- Needed: a reinforcement under a 2 mm steel roof sheet, where a swinging screen arm is mounted. 60 a year, indoors.
- Datum: the arm's vertical axis. The inner face of the hood's side rail lies 83 mm to the right, that of its front rail 188 mm forward.
- The arm's foot has four M8 screws on an 88 mm square. They reach 8 mm below the sheet.
- Cables come down through a 30 mm hole on the axis.
- Load: 30 kg hanging 0.49 m from the axis, or 144 N m, in any direction over a swing of 145 degrees.
- A slot in the roof begins 225 mm behind the axis.

The roof sheet alone would dish under a tilting load, and it can't hold a thread. An S235 plate 8 mm thick, laser-cut and welded under the sheet, spreads the load and takes the screws.

With 144 N m over an 88 mm spacing, two screws share 1,640 N, so each pulls 820 N. With the load over a corner, one screw can take 144 / 0.124 = 1,160 N. The 8 mm thickness gives an M8 thread more than six turns and uses the full reach of the screws.

The plate measures 188 x 293 mm. It extends 110 mm from the axis to the left and rear, and on the other sides stops 5 mm short of the rails. The load therefore reaches the rails through a very short width of sheet. That 5 mm strip is the place to watch for cracks. The plate ends 115 mm before the roof slot. A 30 mm hole passes the cables.

CAD program (CadQuery, mm):

```python
"""Roof doubler. X runs to the right from the cabinet's middle, Y to the rear from its front, and Z up from the plate's underside; the arm's axis stands at (575, 230)."""

import cadquery as cq

WIDTH = 1440
SKIN = 2
FRAME_X, FRAME_FRONT = WIDTH / 2 - SKIN, SKIN
TUBE = 60
INNER_X = FRAME_X - TUBE
POST = (60, 40)
HOOD_FRONT = FRAME_FRONT + POST[1]
ARM_BASE = (575, 230)
ARM_BOLTS = 44
ARM_BORE = 30
ROOF_DOUBLER = 8

x0, x1 = ARM_BASE[0] - 110, INNER_X - 5
y0, y1 = HOOD_FRONT + 5, ARM_BASE[1] + 110

plate = (
    cq.Workplane("XY", origin=(x0, y0, 0))
    .box(x1 - x0, y1 - y0, ROOF_DOUBLER, centered=False)
    .edges("|Z")
    .fillet(8)
    .copyWorkplane(cq.Workplane("XY", origin=(*ARM_BASE, 0)))
    .circle(ARM_BORE / 2)
    .cutBlind(ROOF_DOUBLER)
    .rarray(2 * ARM_BOLTS, 2 * ARM_BOLTS, 2, 2)
    .circle(8 / 2)
    .cutBlind(ROOF_DOUBLER)
)

result = plate
```
